This cover closes a servo's gearbox, holds the output's upper bearing and is the face by which the servo is mounted: 600 a year for pan-tilt heads, besides servos sold singly. From the output axis at its open rim, y to the rear, the rim is 20 x 40 mm, y −10 to 30, with 2 mm thread-forming tie screws entering 6.9 mm at (±7.8, −7.8) and (±7.8, 27.8); inside are a 16.6 mm output gear up to z = 12.1, an 8 x 12 x 3.5 mm bearing from z = 12.3 carrying 250 N at stall, and 2 mm gear pins ending at z = 14.6 (y = 10.4) and 12.8 (y = 20), with gears on them up to z = 12.15 and 6.65. Outside, a bracket lies at z = 16 with screws at (±7.25, 20) and (0, 26.5) against 2.45 N·m, a 15.0 mm bore at z 15.6 to 17.1 centres the servo, and a disc with a 9 mm nose turns above z = 17.4.

Bearing seat, pin seats and screw bosses in one thin shell make this a moulding, and the servos sold singly share the tool. I take PA6-GF30 for stiffness, with 0.6° of draft.

The output gear sets the wall. At 1.4 mm, only about 0.15 mm is left beside the gear's top after draft.

The bearing sits in a 12.04 mm seat, where eight crush ribs grip it, under a lip with a 10.4 mm hole. Its load gives 250 / (12 × 3.0) = 7 MPa. Ribs in the roof tie bearing seat and pin seats to the walls. A nose of 15.0 mm, 1.5 mm high, centres the servo and stays 0.5 mm under the disc.

The bracket rests on three 0.6 mm pads round the screw holes and on two small ones in front of the nose, so that a tipping load does not prise the screws. Their 1.7 mm pilots are 5.2 mm deep, in bosses inside the roof.

CAD program (CadQuery, mm):

```python
"""Gear cover."""

import math
import cadquery as cq

CASE_W, CASE_L, CASE_R = 20.0, 40.0, 0.6
SHAFT_SETBACK = 10.0
CASE_MID_Y = CASE_L / 2 - SHAFT_SETBACK
REAR_H, MIDDLE_H, DECK_H, COVER_H = 4.4, 17.8, 2.4, 15.4
DECK_Z = REAR_H + MIDDLE_H
COVER_Z = DECK_Z + DECK_H
WALL, DRAFT = 1.4, 0.6
TIE_INSET = 2.2
TIE_POST = 4.2
TIES = [(sx * (CASE_W / 2 - TIE_INSET), CASE_MID_Y + sy * (CASE_L / 2 - TIE_INSET)) for sx in (-1, 1) for sy in (-1, 1)]
MOUNTS = [(-7.25, 20.0), (7.25, 20.0), (0.0, 26.5)]
PILOT_D, PILOT_DEPTH, TIE_PILOT_DEPTH, MOUNT_BOSS_D, MOUNT_BOSS_H = 1.7, 5.2, 8.0, 4.4, 4.5
PAD_D = 5.0
PAD_H = 0.6
PAD_LEAD_IN = 35.0
NOSE_PADS, NOSE_PAD_D = [(-8.85, -8.85), (8.85, -8.85)], 1.8  # they bear on the bracket, so that the mounting screws are not prised
NOSE_D, NOSE_H = 15.0, 1.5  # boss round the output, the servo's pilot
PINIONS = ((0.3, 11), (0.3, 12), (0.3, 13), (0.4, 12))  # module, teeth
WHEELS = (53, 52, 51, 40)  # teeth
CENTRES = [module * (small + large) / 2 for (module, small), large in zip(PINIONS, WHEELS)]
MIDDLE_PIN_Y = CENTRES[3]
REAR_PIN_Y = MIDDLE_PIN_Y + CENTRES[2]
GEAR_Y = {1: MIDDLE_PIN_Y, 2: REAR_PIN_Y, 3: MIDDLE_PIN_Y}
GEAR_Z = {1: 23.6, 2: 27.0, 3: 28.65}
GEAR_LENGTH = {1: 4.95, 2: 4.25, 3: 8.1}
END_PLAY = 0.1
FLOAT = 0.1
PIN_D = 2.0
MIDDLE_PIN_L, MIDDLE_PIN_Z, REAR_PIN_L, REAR_PIN_Z = 20.0, 19.2, 12.0, 25.4
PIN_BOSS_D = 4.4
UPPER_BEARING = (8.0, 12.0, 3.5)
UPPER_BEARING_Z = 36.9
LIP_HOLE_D = 10.4
BEARING_BOSS_D = 14.4
ROOF_RIB_Z = 37.1
ROOF_RIB_W = 0.9
CRUSH_RIBS, CRUSH_RIB_D, CRUSH, SEAT_PLAY = 8, 1.2, 0.1, 0.04  # grip of the moulded seat
HORN_Z = UPPER_BEARING_Z + UPPER_BEARING[2]
DISC_CHAMFER = 0.3


def round_feature(points, diameter, z, height, taper=0.0):
    """Bosses or holes from z, upward or (negative height) downward; they narrow by the taper, in degrees."""
    start, end = diameter / 2, diameter / 2 - abs(height) * math.tan(math.radians(taper))
    origin, direction = cq.Vector(0, 0, 0), cq.Vector(0, 0, math.copysign(1, height))
    if taper:
        solid = cq.Solid.makeCone(start, end, abs(height), origin, direction)
    else:
        solid = cq.Solid.makeCylinder(start, abs(height), origin, direction)
    return cq.Workplane("XY", origin=(0, 0, z)).pushPoints(points).eachpoint(lambda loc: solid.moved(loc), True)


def drafted(outline, height):
    """An extrusion that narrows by the moulding draft."""
    return cq.Workplane("XY", origin=(0, CASE_MID_Y, 0)).placeSketch(outline).extrude(height, taper=DRAFT)


def case_outline():
    return cq.Sketch().rect(CASE_W, CASE_L).vertices().fillet(CASE_R).reset()


def case_hollow(corner=TIE_POST):
    """Inside of the plastic case parts: one wall in, with a post in each corner."""
    side, end = CASE_W / 2 - WALL, CASE_L / 2 - WALL
    post_x, post_y = CASE_W / 2 - corner, CASE_L / 2 - corner
    right = [(post_x, -end), (post_x, -post_y), (side, -post_y), (side, post_y), (post_x, post_y), (post_x, end)]
    corners = right + [(-x, y) for x, y in reversed(right)]
    posts = cq.selectors.BoxSelector((-post_x - 1, -post_y - 1, -1), (post_x + 1, post_y + 1, 1))
    return (
        cq.Sketch()
        .polygon(corners + corners[:1])
        .vertices(posts)
        .fillet(corner / 2 - 0.1)
        .reset()
        .vertices("<X or >X or <Y or >Y")
        .fillet(0.6)
        .reset()
    )


def countersunk_from_below(body, y, z, diameter, depth, sink_diameter):
    """A hole that goes up into the body from z, with a 45 degree lead-in."""
    underside = cq.Workplane(cq.Plane((0, y, z), (1, 0, 0), (0, 0, -1)))
    return body.copyWorkplane(underside).pushPoints([(0, 0)]).cskHole(diameter, sink_diameter, 90, depth=depth)


ceiling, ribs, lip = COVER_H - WALL, ROOF_RIB_Z - COVER_Z, HORN_Z + FLOAT - COVER_Z
cover = drafted(case_outline(), COVER_H).cut(drafted(case_hollow(), ceiling))

# ribs that brace the gear pins against the walls and the bearing
cross_ribs = (
    cq.Workplane("XY", origin=(0, 0, ribs))
    .pushPoints([(0, MIDDLE_PIN_Y), (0, REAR_PIN_Y)])
    .rect(CASE_W - WALL, ROOF_RIB_W)
    .extrude(ceiling - ribs)
)
long_rib = cq.Workplane("XY", origin=(0, REAR_PIN_Y / 2, ribs)).rect(ROOF_RIB_W, REAR_PIN_Y).extrude(ceiling - ribs)
cover = cover.union(cross_ribs).union(long_rib)

# nose, and in it the upper bearing's seat with its crush ribs
cover = cover.union(round_feature([(0, 0)], NOSE_D, COVER_H, NOSE_H))
cover = cover.faces(">Z").edges().chamfer(DISC_CHAMFER)
cover = cover.union(round_feature([(0, 0)], BEARING_BOSS_D, ribs, ceiling - ribs, taper=-DRAFT))
cover = countersunk_from_below(
    cover, 0, ribs, UPPER_BEARING[1] + SEAT_PLAY, lip - ribs, UPPER_BEARING[1] + 2 * DISC_CHAMFER
)
crush_ribs = (
    cq.Workplane("XY", origin=(0, 0, lip))
    .polarArray((UPPER_BEARING[1] - CRUSH + CRUSH_RIB_D) / 2, 0, 360, CRUSH_RIBS)
    .circle(CRUSH_RIB_D / 2)
    .extrude(ribs + 2 * DISC_CHAMFER - lip)
)
cover = cover.union(crush_ribs)
cover = cover.cut(round_feature([(0, 0)], LIP_HOLE_D, ribs, COVER_H + NOSE_H - ribs))

# seats of the gear pins
for n, pin_top in ((3, MIDDLE_PIN_Z + MIDDLE_PIN_L), (2, REAR_PIN_Z + REAR_PIN_L)):
    low = GEAR_Z[n] + GEAR_LENGTH[n] + FLOAT - COVER_Z
    cover = cover.union(round_feature([(0, GEAR_Y[n])], PIN_BOSS_D, low, ceiling - low, taper=-DRAFT))
    cover = countersunk_from_below(
        cover, GEAR_Y[n], low, PIN_D, pin_top + END_PLAY - COVER_Z - low, PIN_D + 2 * DISC_CHAMFER
    )

# mounting bosses with their pads, and the pilots of the tie screws
cover = (
    cover.union(round_feature(MOUNTS, MOUNT_BOSS_D, ceiling - MOUNT_BOSS_H, MOUNT_BOSS_H, taper=-DRAFT))
    .union(round_feature([(0, MOUNTS[2][1] + 1)], MOUNT_BOSS_D - 1, ceiling - MOUNT_BOSS_H, MOUNT_BOSS_H, taper=-DRAFT))
    .union(round_feature(MOUNTS, PAD_D, COVER_H, PAD_H, taper=PAD_LEAD_IN))
    .union(round_feature(NOSE_PADS, NOSE_PAD_D, COVER_H, PAD_H))
    .cut(round_feature(MOUNTS, PILOT_D, COVER_H + PAD_H, -PILOT_DEPTH))
    .cut(round_feature(TIES, PILOT_D + END_PLAY, 0, TIE_PILOT_DEPTH, taper=DRAFT))
)

result = cover
```
